Needed: the core board of a desk's drop front, which shuts the cabinet and opens to a level writing surface; 300 a year. With it level, distances count ahead from the hinge axis, which lies 6 mm below the writing face. The cabinet's sides are 814 mm apart. Strips 2 mm thick will cover the ends and one 6 mm thick the free edge, finishing at 810 mm wide and 358 mm ahead. Hinge pins of 4 mm enter the ends by 1.5 mm, and hinge leaves are screwed there at 12 and 44 mm. A mortise lock, 36 by 34 by 9 mm, sits in the middle of the free edge, with its key 20 mm from that edge and two screws 28 mm to each side. Two 3 mm stay blades, 396 mm from the middle, go 12 mm into the writing face and are pinned by cross screws 7 mm below it, at 173 and 193 mm. The free edge bears 200 N, and each stay pulls with about 300 N.

Strength doesn't settle the thickness: the stays and hinges hold only the ends, so 200 N at the middle of the free edge bends the board across a 792 mm span, but on a section 359 mm wide and 18 mm thick that makes only about 2 MPa. The lock does. Its 10 mm mortise leaves 4 mm of wood on each face at 18 mm, but only 2.5 mm at 15 mm. So I use 18 mm teak-veneered plywood, which also stays flat.

The core is 806 by 359 mm and runs 7 mm behind the hinge axis, with that heel rounded by 3 mm. The keyhole opens only on the outer face, so the writing face stays whole there.

Each stay blade has a slot 3.5 mm wide and 12 mm deep, with 6 mm of board below it and 5 mm outside it. Cross pilots from the ends let the screws pin the blades through wood on both sides. Blind 5 mm holes clear the hinge pins.

Both faces are routed, the lock's mortise is cut with the board on edge, and a jig places the end holes.

CAD program (CadQuery, mm):

```python
"""Flap."""

import cadquery as cq

BOARD = 18
LENGTH = 850
FLAP_LIP = 6
EDGING = 2
FIT = 0.2
FLAP_L = 358
FLAP_GAP = 2
HEEL = 7
PIVOT_DROP = 6
HEEL_R = 3
PIVOT_L = 4
PIVOT_HOLE = 5
LEAF_SCREWS = (-12, -44)
FOREND_L, FOREND_W, FOREND_T, FOREND_SCREW = 68, 13, 2, 28
BACKSET = 20
LOCK_D = 34
MORTISE_L = 47
MORTISE_W = 10
BIT_R = 8
KEYHOLE_D = 7
KEYHOLE_W = 4
STAY_REACH = 173
ARM_T, ARM_W = 3.04, 13
PLAY = 0.2
PLATE_H = 9
BLADE_IN, BLADE_DROP, BLADE_PITCH, BLADE_SLOT = 12, 7, 20, 3.5   # each stay blade is pinned in the flap by two screws
PILOT = 2.1
SCREW_CLEAR = 3.4
SCREW_SINK = 6
LONG_SCREW = 25
SIDE_X = LENGTH / 2 - BOARD
FLAP_W = 2 * (SIDE_X - FLAP_GAP)
FLAP_MID = PIVOT_DROP - BOARD / 2
UPPER_X = SIDE_X - PLATE_H - PLAY - ARM_T / 2    # from the flap's middle to the middle of each stay blade
BLADE_SCREWS = (-STAY_REACH, -STAY_REACH - BLADE_PITCH)
SIDES = (-1, 1)


def face_at(point, outward):
    """A plane on a face: holes go in against its normal."""
    return cq.Workplane(cq.Plane(origin=point, xDir=(0, 1, 0), normal=outward))


FLAP_X, FLAP_JOINT = FLAP_W / 2 - EDGING, FLAP_LIP - FLAP_L


def flap_outline():
    """Plan of the open flap's core about its pivot."""
    return (
        cq.Workplane("XY", origin=(0, 0, FLAP_MID))
        .center(0, (HEEL + FLAP_JOINT) / 2)
        .rect(2 * FLAP_X, HEEL - FLAP_JOINT)
    )


def keyhole_slot():
    return (
        cq.Workplane("XY", origin=(0, 0, FLAP_MID))
        .center(-BIT_R / 2, BACKSET - FLAP_L)
        .slot2D(BIT_R + KEYHOLE_W, KEYHOLE_W)
    )


def blade_slots():
    return (
        cq.Workplane("XY", origin=(0, 0, PIVOT_DROP))
        .pushPoints([(s * UPPER_X, sum(BLADE_SCREWS) / 2) for s in SIDES])
        .slot2D(BLADE_PITCH + ARM_W + BLADE_SLOT, BLADE_SLOT, 90)
    )


FLAP_EDGE = (0, -FLAP_L, FLAP_MID)
LOCK_SEATS = ((FOREND_L + FIT, FOREND_W + FIT, FOREND_T), (MORTISE_L, MORTISE_W, LOCK_D + 1))
LOCK_SCREWS = ((SCREW_CLEAR, FLAP_LIP), (PILOT, LONG_SCREW + 1))


def lock_seats():
    """Cutters for the forend and the case, and for two screws that pass through the lipping into the core."""
    seats = cq.Workplane("XZ", origin=FLAP_EDGE)
    for length, width, depth in LOCK_SEATS:
        seats = seats.union(cq.Workplane("XZ", origin=FLAP_EDGE).slot2D(length, width).extrude(-depth))
    for diameter, depth in LOCK_SCREWS:
        seats = seats.union(
            cq.Workplane("XZ", origin=FLAP_EDGE)
            .pushPoints([(s * FOREND_SCREW, 0) for s in SIDES])
            .circle(diameter / 2)
            .extrude(-depth)
        )
    return seats


flap = (
    flap_outline()
    .extrude(BOARD / 2, both=True)
    .faces(">Y").edges("|X").fillet(HEEL_R)
    .cut(lock_seats())
    .cut(keyhole_slot().extrude(-BOARD))
    .cut(
        cq.Workplane("XY", origin=(0, BACKSET - FLAP_L, FLAP_MID))
        .circle(KEYHOLE_D / 2)
        .extrude(-BOARD)
    )
    .cut(blade_slots().extrude(-BLADE_IN))
)
for s in SIDES:
    flap = (
        flap
        .copyWorkplane(face_at((s * FLAP_X, 0, FLAP_MID), (s, 0, 0)))
        .pushPoints([(y, 0) for y in LEAF_SCREWS])
        .hole(PILOT, LONG_SCREW - 1)
        .copyWorkplane(face_at((s * FLAP_X, 0, 0), (s, 0, 0)))
        .pushPoints([(0, 0)])
        .hole(PIVOT_HOLE, PIVOT_L - 1)
        .copyWorkplane(face_at((s * FLAP_X, 0, PIVOT_DROP - BLADE_DROP), (s, 0, 0)))
        .pushPoints([(y, 0) for y in BLADE_SCREWS])
        .cskHole(PILOT, SCREW_SINK, 90, LONG_SCREW + 1)
    )

result = flap
```
